- Fixed post on which a small robot's head turns, 90 degrees each way. The servo sits in the head and points its horn down.
- Datum: the turning axis at the horn's face; x to the robot's left, y to the rear, z up, in mm.
- Horn: 18 across, one screw in its middle and three on a 13 circle, a wedge key 0.9 high across its face. Its screws are driven from below.
- Torso: two upright plates with inner faces at y = ±16.6 and top edges at z = -24. Each has 2.3 holes for 2 mm tapping screws at x = ±15, z = -29.
- Openings to pass: 36.6 across in the body covers, at about z = -15, and 37 across in the head's floor at z = -9.
- Lead: comes up inside and turns with the head, 12.6 to the left of the axis at rest. Its plug is 9.8 x 4.4 and 6 long, and must pass.
- Loads: a 0.1 kg head and the servo's 1.2 N m stall.
- 2,000 a year.

A lead has to rise through the part that holds the head, so the neck is a hollow tube with a 2 mm wall. It is moulded in glass-filled nylon, 35.2 mm across at the top and 36.0 at the foot, which just passes the covers' opening.

The 2 mm top has a pocket for the horn's key and the holes for its screws. Round them runs an arc slot 5.2 mm wide at 12.6 mm radius, from -92 to +92 degrees. The plug passes it once, turned on its side, and the lead then swings in it with the head. The slot starts 1 mm outside the horn, and its upper edge is rounded by 0.7 mm to spare the lead.

The foot is a 2 mm plate that lies 0.5 mm above the torso plates. Four lugs, 4.4 mm square, hang from its corners between them, with pilot holes for the screws. At stall each takes about 1.2 / (4 x 0.0208) = 14 N.

The part in FreeCAD (millimetres):

```python
"""Neck. The head's lead swings in an arc slot, through which its plug passes.

z = 0 is the foot's underside, 23.5 below the horn's face.
"""

import math
import FreeCAD as App
import Part
from FreeCAD import Vector

WAIST_Z = 279
NECK_TOP = 353
SERVO_SIDE = 12
HORN_PCD = 13
HORN_HOLES = (0, 130, 230, 50, 310, 180)  # degrees, on the horn; the neck takes screws in the first three
KEY_REACH, KEY_WIDE, KEY_HIGH, KEY_TAPER, KEY_ROOM = 8.5, 3, 0.9, 2, 0.1  # a wedge across the horn's face centres the neck and holds it without play
CLEAR = 2.3
PILOT = 1.6
POST_DRAFT = 0.6
CHEEK_FLOOR = 2
PLUG_SLOT = 5.2
JOINER_OUT = 4.6
PLATE_Y = SERVO_SIDE + JOINER_OUT
NECK_SCREW = (15, 45)
NECK_D, NECK_FOOT_Z, NECK_LUG, NECK_WIRE_R = 36, 329.5, 4.4, 12.6
DRAFT = 1


def both(points):
    """The points and their twins on the other side."""
    return [(side * u, v) for u, v in points for side in (1, -1)]


def horn_spots(angles=HORN_HOLES):
    return [(HORN_PCD / 2 * math.cos(math.radians(a)), HORN_PCD / 2 * math.sin(math.radians(a))) for a in angles]


def key_wedge(start, end, z):
    """The outline of the horn's key, which widens toward +y."""
    half = lambda along: KEY_WIDE / 2 + along * math.tan(math.radians(KEY_TAPER))
    points = [(half(start), start), (half(end), end), (-half(end), end), (-half(start), start)]
    return Part.makePolygon([Vector(x, y, z) for x, y in points + points[:1]])


def key_pocket():
    deep = KEY_HIGH + KEY_ROOM
    wedge = key_wedge(-KEY_REACH - KEY_ROOM, KEY_REACH + 0.4, NECK_HIGH - deep)
    return Part.Face(wedge).extrude(Vector(0, 0, deep + 1))


def web_cuts(thick):
    """The seat on the horn: the key's pocket and the holes. Spot faces cut only what is thicker than 2 mm, so none here."""
    z = NECK_HIGH - thick - 1
    holes = [Part.makeCylinder(CLEAR / 2, thick + 2, Vector(x, y, z)) for x, y in horn_spots()]
    return [key_pocket(), Part.makeCylinder(3, thick + 2, Vector(0, 0, z)), *holes]


NECK_HIGH = NECK_TOP - NECK_FOOT_Z
NECK_LUGS = both([(NECK_SCREW[0], side * (PLATE_Y - NECK_LUG / 2)) for side in (1, -1)])
NECK_PILOT_Z = WAIST_Z + NECK_SCREW[1] - NECK_FOOT_Z


def neck_tube(inset=0.0):
    r = (NECK_D - 0.8) / 2 - inset
    top, bottom = NECK_HIGH - inset, -1 if inset else 0
    long = top - bottom
    return Part.makeCone(r, r + long * math.tan(math.radians(DRAFT)), long, Vector(0, 0, top), Vector(0, 0, -1))


def foot_plate():
    wide, high = 2 * NECK_SCREW[0] + NECK_LUG + 1, 2 * PLATE_Y
    plate = Part.makeBox(wide, high, CHEEK_FLOOR, Vector(-wide / 2, -high / 2, 0))
    corners = [e for e in plate.Edges if abs(e.Vertexes[0].Z - e.Vertexes[1].Z) > 1]
    return plate.makeFillet(1, corners)


def square(x, y, wide, z):
    h = wide / 2
    return Part.makePolygon([Vector(x + u * h, y + v * h, z) for u, v in ((1, -1), (1, 1), (-1, 1), (-1, -1), (1, -1))])


def lug(x, y):
    """A square post below the foot, narrowing by the draft."""
    end = NECK_PILOT_Z - 2.6
    narrow = NECK_LUG - 2 * abs(end) * math.tan(math.radians(POST_DRAFT))
    return Part.makeLoft([square(x, y, NECK_LUG, 0), square(x, y, narrow, end)], True, True)


def wire_slot():
    """The arc slot for the lead, with round ends."""
    z, half = NECK_HIGH - 3, PLUG_SLOT / 2

    def at(r, angle):
        a = math.radians(angle)
        return Vector(r * math.cos(a), r * math.sin(a), z)

    def tip(angle, side):
        a = math.radians(angle)
        return at(NECK_WIRE_R, angle) + Vector(-math.sin(a), math.cos(a), 0) * (side * half)

    inner, outer = NECK_WIRE_R - half, NECK_WIRE_R + half
    edges = [
        Part.Arc(at(outer, -92), at(outer, 0), at(outer, 92)).toShape(),
        Part.Arc(at(outer, 92), tip(92, 1), at(inner, 92)).toShape(),
        Part.Arc(at(inner, 92), at(inner, 0), at(inner, -92)).toShape(),
        Part.Arc(at(inner, -92), tip(-92, -1), at(outer, -92)).toShape(),
    ]
    return Part.Face(Part.Wire(edges)).extrude(Vector(0, 0, 4))


neck = neck_tube().fuse([foot_plate(), *(lug(x, y) for x, y in NECK_LUGS)]).removeSplitter()
neck = neck.cut(neck_tube(CHEEK_FLOOR))
neck = neck.cut(wire_slot())

# the slot's rim on the top face
rim = [
    e for e in neck.Edges
    if all(abs(v.Z - NECK_HIGH) < 1e-4 and math.hypot(v.X, v.Y) < NECK_WIRE_R + PLUG_SLOT / 2 + 0.1 for v in e.Vertexes)
]
neck = neck.makeFillet(0.7, rim)

neck = neck.cut(web_cuts(CHEEK_FLOOR))
neck = neck.cut([Part.makeCylinder(PILOT / 2, 40, Vector(x, -20, NECK_PILOT_Z), Vector(0, 1, 0)) for x, _ in NECK_LUGS[:2]])

result = neck
Part.show(result)
```
